- Covers the rear of a roll top desk's upper part and keeps it square when two people lift it off, about 22 kg in all.
- It must come off alone, from behind, for repairs.
- Datum: on the desktop, below the middle of its lower edge. The cap is at 492 mm. Desktop and cap both reach 13 mm further back than this part.
- At the sides, two end frames have inner faces 1,438 mm apart, with rebates 6 deep and 6 wide at the rear.
- Two cross rails touch its front face. They are 44 mm high, centred at heights 22 and 470, and run the whole width.
- Between those rails a curtain hangs 17 mm in front of it and must not be touched.
- Heated room, 4% shift in wood moisture. The back normally faces a wall. 60 a year.

A sheet that must hold the frame square cannot shrink. Solid wood would move about 7 mm in the 492 mm height, so the back is 6 mm plywood, which also fills the rebates flush.

It is sawn to 1,449 x 491, half a millimetre short of the rebate at each side, so its ends need no planing. In height it needs the same room: the opening between desktop and cap is 492, so a sheet of the full 492, sawn slightly over size, jams and neither goes in nor comes off. At 491 it has half a millimetre above and below. The holes lie on the middles of the rails, 21.5 mm from its upper and lower edges.

Since it must come off, it is screwed and not glued. Eight screws go into the two cross rails, four to each, at 210 and 630 mm either side of the middle. That spaces them evenly at 420 mm. The holes are 4.5 mm and countersunk, drilled in a jig, so the heads lie flush against the wall side.

CAD program (FreeCAD, mm):

```python
"""Gallery back."""

import FreeCAD as App
import Part
from FreeCAD import Vector

T = 19  # 3/4 in: frames, tops and thick plywood
PLY = 6  # panels, backs and drawer bottoms
RUN = 0.5  # room at each edge of the back
HOUSING = 6
CLEAR = 4.5
OUTER = 738
RAIL_D = 44
INNER, GALLERY_H = OUTER - T, 492
BACK_SCREWS = (-630, -210, 210, 630)
BACK_RAIL_ZS = (RAIL_D / 2, GALLERY_H - RAIL_D / 2)


def make_back_panel(width, height):
    # It stands clear of the desktop and ends as far below the cap
    length = width + 2 * (HOUSING - RUN)
    return Part.makeBox(
        length, PLY, height - 2 * RUN, Vector(-length / 2, -PLY / 2, RUN)
    )


def make_screw_hole(x, z):
    top = Vector(x, PLY / 2, z)
    down = Vector(0, -1, 0)
    hole = Part.makeCylinder(CLEAR / 2, PLY, top, down)
    # 90 degree countersink, 8 across
    sink = Part.makeCone(8 / 2, CLEAR / 2, (8 - CLEAR) / 2, top, down)
    return hole.fuse(sink)


result = make_back_panel(2 * INNER, GALLERY_H)
for x in BACK_SCREWS:
    for z in BACK_RAIL_ZS:
        result = result.cut(make_screw_hole(x, z))
result = result.removeSplitter()

Part.show(result)
```
